The bevel head of a plasma cutter turns about a vertical axis, and this gear drives it. Measure down from the lower face of the head's bearing.

The bearing's turning ring has a 90 bore and 148 outside, with holes for twelve M8 screws on a 112 circle. Its fixed ring begins at 148.1, reaches 210, and must not be touched. A spindle flange of 135 lies 25 below the bearing, with matching M8 threads and an 89.97 pilot that goes up through both. The gear fills that gap.

The pinion has 20 teeth, module 2, 20°, thinned by 0.15. Its axis is 140 away, and its teeth run from 7 to 27 down. Torque on the gear is 65 Nm, 140 at peak, at 50 rpm, over 460° each way. Yearly need: 30.

The 140 centre distance and the pinion's 20 pitch radius leave 120 for the gear, so it has 120 teeth at module 2. I turn the blank from 42CrMo4 and hob it.

Bearing and spindle clamp it, so the hub is 25 high, with a 90 bore on the pilot and twelve 9 mm holes on 112. The hub's diameter is 140, which stays clear of the fixed ring. The teeth are only 16 wide and sit at the bottom. That leaves 9 under the fixed ring, and the pinion overlaps them by 2 at each side.

At peak the tooth force is 140 / 0.12 = 1,170 N. With a form factor of 0.45, that is 1,170 / (16 x 2 x 0.45) = 81 MPa at the root. These teeth are thinned by 0.15 too, so the pair runs with 0.3 of play.

CAD program (FreeCAD, mm):

```python
"""Ring gear. z = 0 is its lower face, on the spindle's flange, and z = 25 meets the bearing. RING_GEAR_Z counts from 20 above the bearing's lower face."""

import math
import FreeCAD as App
import Part
from FreeCAD import Vector

UP = Vector(0, 0, 1)
CLEAR = {4: 4.5, 5: 5.5, 6: 6.6, 8: 9, 10: 11, 12: 13.5, 16: 17.5, 20: 22}


def circle(d, count, start=0, centre=(0, 0)):
    turns = [math.radians(start + 360 * k / count) for k in range(count)]
    return [Vector(centre[0] + d / 2 * math.cos(a), centre[1] + d / 2 * math.sin(a), 0) for a in turns]


def toward(point, angle, length):
    return Vector(point[0] + length * math.cos(math.radians(angle)), point[1] + length * math.sin(math.radians(angle)), 0)


MODULE, PRESSURE_ANGLE, BACKLASH = 2, 20, 0.15
TOOTH = math.pi * MODULE
RING_TEETH = 120
SLEW_BEARING = (90, 210, 25)
SLEW_INNER = circle(112, 12)
RING_GEAR_Z = (-45, -29, -20)


def rounds(points, way, d, length):
    """A cylinder from each point."""
    return [Part.makeCylinder(d / 2, length, p, way) for p in points]


def gear_outline(teeth, backlash=BACKLASH):
    """Involute spur teeth, the first on +x."""
    pitch, pressure = teeth * MODULE / 2, math.radians(PRESSURE_ANGLE)
    base, root, tip = pitch * math.cos(pressure), pitch - 1.25 * MODULE, pitch + MODULE

    def flank(r, tooth, side):
        roll = math.acos(min(base / r, 1))
        half = (TOOTH / 2 - backlash) / (2 * pitch) + math.tan(pressure) - pressure - math.tan(roll) + roll
        return toward((0, 0), 360 * tooth / teeth + side * math.degrees(half), r)

    low = max(base, root + 0.3 * MODULE)
    middle = (low + tip) / 2
    arcs = []
    for k in range(teeth):
        arcs.append(Part.Arc(*[flank(r, k, -1) for r in (low, middle, tip)]))
        arcs.append(Part.Arc(flank(tip, k, -1), toward((0, 0), 360 * k / teeth, tip), flank(tip, k, 1)))
        arcs.append(Part.Arc(*[flank(r, k, 1) for r in (tip, middle, low)]))
        arcs.append(Part.Arc(flank(low, k, 1), toward((0, 0), 360 * (k + 0.5) / teeth, root), flank(low, k + 1, -1)))
    return Part.Face(Part.Wire([arc.toShape() for arc in arcs]))


low, teeth, hub = RING_GEAR_Z
gear = gear_outline(RING_TEETH).extrude(UP * (teeth - low))
gear = gear.multiFuse(rounds([Vector(0, 0, 0)], UP, 140, hub - low)).removeSplitter()
holes = rounds([Vector(0, 0, 0)], UP, SLEW_BEARING[0], hub - low)
holes += rounds(SLEW_INNER, UP, CLEAR[8], hub - low)

result = gear.cut(holes).removeSplitter()
Part.show(result)
```
